To release a hand truck's telescopic handle, the operator turns a knob by 80 degrees, often in gloves and in the rain, and may wring it against its stop with 3 N m. Taking the rear face of the truck's crossbar as datum, the knob's hub enters a 16.5 mm hole there and ends 2.5 mm inside, just short of a pinion; it fits a 7.9 mm spindle that ends 17.9 mm behind the datum and has a 3 mm cross hole at 7 mm for a pin 16 mm long. A coiled lead passes beside the hub and needs the first 15 mm behind the crossbar, and the yearly need is 1,500.

Gloved fingers need something to push against, so the grip is a star of seven rounded lobes within a 49 mm circle. It is moulded in ABS as a hollow cap with walls of about 2.5 mm, which avoids the deep sinks of a solid star. The hub's wall is still 4.4 mm thick where it joins the cap's top, and will leave a shallow sink ring there, which harms only the looks.

The cap's rim stands 15 mm behind the crossbar and leaves the lead its room. Only the hub reaches further in: 16.2 mm across at its end, for about 0.13 mm of clearance all round in the hole. Its bore starts at 8.4 mm and narrows with the draft towards the spindle's end.

The 3 mm pin hole is drilled across the hub, outside the cap, where a punch can reach it. At 3 N m the pin presses with 3,000 ÷ 12.3 = 244 N on each 4 mm wall, or 20 MPa, which ABS stands for a short wrench. The outside is drafted by 1 degree from the parting line at the rim.

CAD program (CadQuery, mm):

```python
"""Lock knob. z points rearwards from the hub's end, which lies 2.5 inside the crossbar's rear face.
KNOB_Y and KNOB_PIN_Y count from the crossbar's middle, 10 in front of that face."""

from math import cos, pi, sin, sqrt
import cadquery as cq

SOFT_DRAFT, DRAFT = 0.5, 1
SPINDLE_HOLE = 8
KNOB_Y = 7.5
KNOB_HUB = 16.2
KNOB_RIM = 17.5
KNOB_H = 31.5
KNOB_WALL = 2.5
LOBES, LOBE_AT, LOBE_R, VALLEY_R, KNOB_PIN, KNOB_PIN_Y = 7, 19, 5.5, 7, 3, 17


def star_outline(inset=0):
    """Lobes and valleys, all tangent."""
    step = 2 * pi / LOBES
    valley_at = LOBE_AT * cos(step / 2) + sqrt((LOBE_R + VALLEY_R) ** 2 - (LOBE_AT * sin(step / 2)) ** 2)
    polar = lambda r, a: cq.Vector(r * cos(a), r * sin(a))
    touch = lambda a, b: polar(LOBE_AT, a) + (polar(valley_at, b) - polar(LOBE_AT, a)).normalized() * (LOBE_R - inset)
    start = touch(0, -step / 2)
    outline = cq.Workplane("XY", origin=(0, 0, KNOB_RIM)).moveTo(start.x, start.y)
    for a in (k * step for k in range(LOBES)):
        outline = (
            outline
            .threePointArc(polar(LOBE_AT + LOBE_R - inset, a), touch(a, a + step / 2))
            .threePointArc(polar(valley_at - VALLEY_R - inset, a + step / 2), touch(a + step, a + step / 2))
        )
    return outline.close()


def knob_skin():
    return star_outline().extrude(KNOB_H - KNOB_RIM, taper=DRAFT).faces(">Z").edges().fillet(KNOB_WALL)


drill = True

room = (
    star_outline(KNOB_WALL)
    .extrude(KNOB_H - KNOB_RIM - KNOB_WALL, taper=DRAFT)
    .faces(">Z").edges().fillet(1)
)
hub = cq.Workplane("XY").circle(KNOB_HUB / 2).extrude(KNOB_H - KNOB_WALL, taper=-SOFT_DRAFT)
spindle_hole = cq.Workplane("XY").circle(SPINDLE_HOLE / 2 + 0.2).extrude(KNOB_H - KNOB_WALL, taper=SOFT_DRAFT)

knob = knob_skin().cut(room).union(hub).cut(spindle_hole)
if drill:
    pin_hole = (
        cq.Workplane("XZ", origin=(0, 0, KNOB_PIN_Y - KNOB_Y))
        .circle(KNOB_PIN / 2)
        .extrude(KNOB_HUB, both=True)
    )
    knob = knob.cut(pin_hole)

result = knob
```
